An opening on top of a servo motor gives a screwdriver access to the brake's terminals, and it needs a closure. The opening is 26 x 20 mm with 5 mm corners, in the middle of a flat aluminium pad about 51 mm wide and 37 mm long. Round it the pad is hollowed 5 mm deep over 44 x 19 mm, so only the rest can seal. Four M3 threads, 6.5 mm deep, stand round it on a 38 x 26 mm rectangle. A flat rubber gasket, 1 mm thick and squeezed to 0.8 mm, goes between.

It must keep out water to IP67 and stand coolant and a dropped spanner. It is removed perhaps twice in the motor's life. Keep the top, screws included, within 10 mm of the pad. We build 4,000 motors a year, one closure each.

What matters here is even pressure on the gasket between only four screws. A flat plate does that if it is stiff, and stiffness grows with the cube of thickness, so 2 mm steel is eight times as stiff as 1 mm. It also takes a knock without denting into the terminals.

The plate is 50 x 36 mm, just inside the pad. That leaves sealing land 8 mm wide along the long sides of the opening and 3 mm beyond the ends of the hollow. The holes are 3.4 mm for M3, and the corners are rounded to 2.5 mm.

There are no bends or threads, so DC01 sheet is laser-cut without a tool, tumbled to take off the burr, and painted against coolant.

CAD program (FreeCAD, mm):

```python
"""Lid."""

import FreeCAD as App
import Part
from FreeCAD import Vector

CLEAR = {3: 3.4, 4: 4.5, 5: 5.5, 6: 6.6, 10: 11.0}
RISER_CORNER = 2.5
LID = (50.0, 36.0)
LID_T = 2.0
LID_HOLES = (38.0, 26.0)


def corners(width, length):
    return [(sx * width / 2, sy * length / 2) for sx, sy in ((1, 1), (-1, 1), (-1, -1), (1, -1))]


LID_SCREWS = corners(*LID_HOLES)


def holes(shape, places, d, z0, z1):
    tools = [Part.makeCylinder(d / 2, abs(z1 - z0), Vector(x, y, min(z0, z1))) for x, y in places]
    return shape.cut(tools)


lid = Part.makeBox(LID[0], LID[1], LID_T, Vector(-LID[0] / 2, -LID[1] / 2, 0))
upright = [
    e for e in lid.Edges
    if e.BoundBox.ZLength > LID_T / 2
]
lid = lid.makeFillet(RISER_CORNER, upright)
lid = holes(lid, LID_SCREWS, CLEAR[3], 0, LID_T)

result = lid.Solids[0]
Part.show(result)
```
